- Takes the drive from a small brushless motor to the first wheel of a reduction train.
- Datum: end of the motor shaft. The shaft is 1.5 mm across, with a flat 0.55 mm from its axis over the last 2 mm.
- Mating wheel: 51 teeth, module 0.3, 20 degrees, profile shift -0.3, axis 9.3 mm away, face from 0.5 to 1.2 mm below the datum.
- Reduction wanted: about 4.6 to 1.
- It turns in a chamber of 4.8 mm bore.
- 22 mN m at stall, for under a second; up to 27,300 rpm, greased.
- The motor's bearings mustn't take a pressing force.
- 5,000 a year.

A ratio of 4.6 against 51 teeth gives 11 teeth. So few would be deeply undercut, so the profile is shifted by +0.3, which leaves only a trace of it. That also balances the wheel's -0.3 and keeps the centres at 9.3 mm. The tips are then 4.08 mm across and clear the chamber by 0.36 a side.

The tooth force is small: 0.022 / 0.00165 = 13 N. On a 0.7 mm face, with a form factor of about 0.35, that is roughly 180 MPa for a moment, which hard-drawn brass C360 carries. It cuts cleanly, and needs no hardening.

The piece is turned, broached and hobbed, 2 mm long to match the shaft's flat. The D-shaped bore is 0.03 mm over the shaft, so it is bonded on without force, and the flat takes the torque. A countersink at the lower end guides the shaft in.

The part in build123d (millimetres):

```python
"""Motor pinion. Its lower end is on z = 0, and the end of the motor shaft is at z = 2."""

import math
from typing import NamedTuple
from build123d import *

class Gear(NamedTuple):
    module: float
    teeth: int
    shift: float
    backlash: float = 0.01  # taken off each tooth

    @property
    def tip_d(self):
        return self.module * (self.teeth + 2 + 2 * self.shift)

    @property
    def root_d(self):
        return self.module * (self.teeth - 2.5 + 2 * self.shift)


MOTOR_PINION = Gear(0.3, 11, 0.3)
PRESSURE_ANGLE = 20
CHAMFER = 0.2
MOTOR_SHAFT_D, SHAFT_FLAT, GLUE_GAP = 1.5, 0.55, 0.03  # the flat counts from the axis
MOTOR_PINION_H = 2
UP = (Align.CENTER, Align.CENTER, Align.MIN)


def polar(radius, degrees):
    return radius * math.cos(math.radians(degrees)), radius * math.sin(math.radians(degrees))


def half_tooth(gear, radius):
    """Half the angle, in degrees, that an involute tooth fills at this radius."""
    alpha = math.radians(PRESSURE_ANGLE)
    pitch_r = gear.module * gear.teeth / 2
    thickness = gear.module * (math.pi / 2 + 2 * gear.shift * math.tan(alpha)) - gear.backlash
    here = math.acos(min(1, pitch_r * math.cos(alpha) / radius))
    return math.degrees(thickness / (2 * pitch_r) + math.tan(alpha) - alpha - math.tan(here) + here)


def tooth_gaps(gear):
    """The gaps that the hob cuts; one tooth stands on +X."""
    pitch = 360 / gear.teeth
    foot, top = gear.root_d / 2 + 0.2 * gear.module, gear.tip_d / 2 + 0.05 * gear.module
    radii = [foot + (top - foot) * k / 5 for k in range(6)]
    near = [polar(r, half_tooth(gear, r)) for r in radii]
    far = [polar(r, pitch - half_tooth(gear, r)) for r in radii]
    with BuildSketch() as gap:
        with BuildLine():
            Spline(near)
            Polyline(near[-1], polar(top + gear.module, pitch / 2), far[-1])
            Spline(far)
            ThreePointArc(near[0], polar(gear.root_d / 2, pitch / 2), far[0])
        make_face()
    with BuildSketch() as gaps:
        with PolarLocations(0, gear.teeth):
            add(gap.sketch)
    return gaps.sketch


with BuildPart() as pinion:
    Cylinder(MOTOR_PINION.tip_d / 2, MOTOR_PINION_H, align=UP)
    chamfer(pinion.edges().group_by(Axis.Z)[-1], CHAMFER)
    extrude(tooth_gaps(MOTOR_PINION), amount=MOTOR_PINION_H, mode=Mode.SUBTRACT)
    with BuildSketch() as bore:
        Circle((MOTOR_SHAFT_D + GLUE_GAP) / 2)
        split(bisect_by=Plane.YZ.offset(SHAFT_FLAT + GLUE_GAP / 2), keep=Keep.BOTTOM)
    extrude(bore.sketch, amount=MOTOR_PINION_H, mode=Mode.SUBTRACT)
    with Locations(Plane.XY.reverse()):
        CounterSinkHole(SHAFT_FLAT, MOTOR_SHAFT_D / 2 + CHAMFER, MOTOR_PINION_H, 90)

result = pinion.part
```
